Eight small fans on a drone's seed spreader must blow as one flat jet, which draws the seed in and carries it. This duct holds the fans and joins them to the seed casing.

Datum: the centre of the fans' intake plane; depth runs with the air, x across, y up.

- Fans: 40 × 40 × 28 mm, two rows of four at 40.1 mm pitch. Leads leave at the back.
- The casing's air passage is 80 mm wide, from y = −39.5 to −22.5, and starts at depth 78. Its height shrinks from 17 mm in the middle to 16.2 mm at the sides. The jet must leave at depth 104, at about 18 m/s.
- Two metal flanges face the fans at depth 58, with M3 threads at x = ±67, y = −25.5 and −1.5.
- A flat finger guard covers the intake, with screws at x = ±86.5, y = ±22.
- Beyond depth 37 a housing floor lies at y = −43.5.
- Damp fertiliser dust.
- Yearly need: 2,000.

Fertiliser dust attacks metal but not polypropylene; glass fibre keeps the large box stiff at a 2 mm wall. One moulding does the work of fan frame, funnel and spout, with no joints to leak.

The box leaves about 0.5 mm round the fans at the intake and, with its draft, about 0.25 mm at their backs. They seat at depth 28 on a middle vane and on low ribs that reach only 6 mm in, so every fan blows freely into the funnel. The roof slopes down to the passage, and the spout runs 26 mm into it. Its mouth is about 8 cm² inside, so 18 m/s needs some 14 litres of air a second; this is still to be tested with the fans.

The flange screws sit at the bottom of 6.6 mm wells, driven from the fan side before the fans go in. Four holes of about 6 mm in the sloping roof let the leads out, one for each pair of fans; a dab of silicone round the leads keeps the air in. They lean 3°, so tapered pins on the core can form them without slides. Lugs beside the intake take the guard.

CAD program (FreeCAD, mm):

```python
"""Air funnel, built about the centre of the fans' intake plane: x across, y up, z with the air.
Constants named _Y and _Z are in the spreader's frame, y forward and z up, where that centre lies at y = 123, z = 161.5."""

import math
import FreeCAD as App
import Part
from FreeCAD import Vector

CLEAR = {2.5: 2.9, 3: 3.4, 4: 4.5, 5: 5.5, 6: 6.6}
PILOT = 2.4
WELL, WELL_WALL = 6.6, 1.6  # recess for a small screw's head
SHELL = 2  # wall of the funnel
CORNER_R, ROOT_R = 1.2, 0.5  # inside corners of mouldings: between walls, and at the roots of ribs and bosses
SHUT_OFF = 3  # lean of the mouths and holes at which a mould's halves shut on each other
CHAMBER_HALF = 40
DUCT_Y, DUCT_Z = (-62, 45), (122, 139)
PLATE_Y = (-62, 65)
PLATE_SCREW_X = 67
FAN, FAN_T, FAN_Y, FAN_Z = 40, 28, 95, 161.5
FAN_PLACES = [((i - 1.5) * (FAN + 0.1), (j - 0.5) * (FAN + 0.1)) for i in range(4) for j in range(2)]
FAN_LEAD_Z, SPOUT_Y, FUNNEL_SCREWS_Z, FAN_SEAT = 180, 19, (136, 160), 6
GUARD_SCREWS = [(x, z) for x in (-86.5, 86.5) for z in (-22, 22)]


def rounded(points):
    """A closed wire through corners (spot, radius)."""
    corners = []
    for k, (here, r) in enumerate(points):
        if not r:
            corners.append([here])
            continue
        a = (points[k - 1][0] - here).normalize()
        b = (points[(k + 1) % len(points)][0] - here).normalize()
        half = a.getAngle(b) / 2
        leg = r / math.tan(half)
        middle = here + (a + b).normalize() * (r / math.sin(half) - r)
        corners.append([here + a * leg, middle, here + b * leg])
    edges = []
    for corner, following in zip(corners, corners[1:] + corners[:1]):
        if len(corner) == 3:
            edges.append(Part.Arc(*corner).toShape())
        edges.append(Part.LineSegment(corner[-1], following[0]).toShape())
    return Part.Wire(edges)


def oblong(xs, ys, z, r=0):
    return rounded([(Vector(xs[0], ys[0], z), r), (Vector(xs[1], ys[0], z), r), (Vector(xs[1], ys[1], z), r), (Vector(xs[0], ys[1], z), r)])


def about(size, middle=0):
    return middle - size / 2, middle + size / 2


def inset(span, by):
    return span[0] + by, span[1] - by


def slope(angle):
    return math.tan(math.radians(angle))


def block(xs, ys, zs, r=0, draft=0):
    """A block, its upright corners rounded by r, narrowing on the way up by the draft."""
    by = (zs[1] - zs[0]) * slope(draft)
    far = oblong(inset(xs, by), inset(ys, by), zs[1], r - by if r else 0)
    return Part.makeLoft([oblong(xs, ys, zs[0], r), far], True, True)


def pins(places, d, z0, z1, draft=0):
    """Round bosses or holes along z: d across at z0, and narrowing toward z1 by the draft."""
    h = abs(z1 - z0)
    radii = [d / 2, d / 2 - h * slope(draft)]
    if z1 < z0:
        radii.reverse()
    solids = []
    for x, y in places:
        base = Vector(x, y, min(z0, z1))
        pin = Part.makeCone(radii[0], radii[1], h, base) if draft else Part.makeCylinder(d / 2, h, base)
        solids.append(pin.rotated(base, Vector(0, 0, 1), math.degrees(math.atan2(0.8, 0.6))))
    return solids


def creases(body, z0, z1):
    """A body's sharp edges whose middles lie between two heights."""
    sharp = []
    for edge in body.Edges:
        middle = edge.valueAt((edge.FirstParameter + edge.LastParameter) / 2)
        if z0 <= middle.z <= z1:
            normals = [f.normalAt(*f.Surface.parameter(middle)) for f in body.ancestorsOfType(edge, Part.Face)]
            if normals[0].cross(normals[-1]).Length > 0.1:
                sharp.append(edge)
    return sharp


FAN_BOX = (4 * FAN + 1.4, 2 * FAN + 1.2)
FUNNEL_SCREWS = [(side * PLATE_SCREW_X, z - FAN_Z) for side in (1, -1) for z in FUNNEL_SCREWS_Z]
FUNNEL_SEAT, FUNNEL_NECK, FUNNEL_TIP = (FAN_Y + FAN_T - y for y in (PLATE_Y[1], DUCT_Y[1] + 4, SPOUT_Y))
FAN_LEAD_HOLES = [(x, FAN_LEAD_Z - FAN_Z) for x, _ in FAN_PLACES[::2]]


def funnel_form(wall=0):
    """The box round the fans, the funnel, and the spout that makes the jet."""
    xs, ys, duct = about(FAN_BOX[0] + 2 * SHELL), about(FAN_BOX[1] + 2 * SHELL), [z - FAN_Z for z in DUCT_Z]
    rows = [
        (0, xs, ys, 0, 0),
        (FAN_T + 2 - wall / 2, xs, ys, 0.3, 3.8 - wall),
        (FUNNEL_NECK - wall / 2, about(2 * CHAMBER_HALF), duct, 0.5, 2 + wall),
        (FUNNEL_TIP, about(2 * CHAMBER_HALF), duct, 0.9, 0),
    ]
    rows = [(z, inset(x, wall + more), inset(y, wall + more), knee) for z, x, y, more, knee in rows]
    front = rounded([(Vector(x[1], -100, z), knee) for z, x, _, knee in rows] + [(Vector(x[0], -100, z), knee) for z, x, _, knee in rows[::-1]])
    side = rounded([(Vector(-100, y[1], z), knee) for z, _, y, knee in rows] + [(Vector(-100, y[0], z), 10 * knee) for z, _, y, knee in rows[::-1]])
    form = Part.Face(front).extrude(Vector(0, 200, 0)).common(Part.Face(side).extrude(Vector(200, 0, 0)))
    return form.makeFillet(3.5 - wall, creases(form, 1, FUNNEL_TIP - 1))


def fan_lead_holes():
    return pins(FAN_LEAD_HOLES, 8, FAN_T, FUNNEL_SEAT, SHUT_OFF)


room = funnel_form(SHELL)
ribs = [(about(1.6, x), about(2 * FAN_SEAT, y)) for x in (-FAN, FAN) for y in about(FAN_BOX[1])] + [(about(2 * FAN_SEAT, x), about(1.6)) for x in about(FAN_BOX[0])]
room = room.cut(block(about(1.6), about(100), (FAN_T, FUNNEL_TIP + 1), draft=-0.5))
room = room.makeFillet(ROOT_R, creases(room, FAN_T + 1, FUNNEL_TIP - 1))
for xs, ys in ribs:  # the fans seat on the middle vane and on low ribs, which the air passes
    room = room.cut(block(xs, ys, (FAN_T, FUNNEL_TIP + 1), draft=-0.5))
room = room.fuse(pins(FUNNEL_SCREWS, WELL, FUNNEL_SEAT - SHELL, FAN_T, -1))

funnel = funnel_form()
funnel = funnel.fuse(pins(FUNNEL_SCREWS, WELL + 2 * WELL_WALL, FUNNEL_SEAT, FAN_T, -1))
for x, y in GUARD_SCREWS:
    funnel = funnel.fuse(block(sorted((x - math.copysign(9, x), x + math.copysign(3.5, x))), about(7, y), (0, 9), 3, 1))
funnel = funnel.removeSplitter()
# roots of the screws' bosses, on the funnel and on the sides of the box
roots = [e for e in creases(funnel, 1, FUNNEL_SEAT - 1) if abs(e.CenterOfMass.x) < FAN_BOX[0] / 2 + SHELL + 0.1]
funnel = funnel.makeFillet(CORNER_R, roots)
funnel = funnel.cut(room)
funnel = funnel.cut(pins(FUNNEL_SCREWS, CLEAR[3], FUNNEL_SEAT - SHELL, FUNNEL_SEAT))
funnel = funnel.cut(pins(GUARD_SCREWS, PILOT - 0.1, 0, 9, -0.6))
funnel = funnel.cut(fan_lead_holes())

result = funnel
Part.show(result)
```
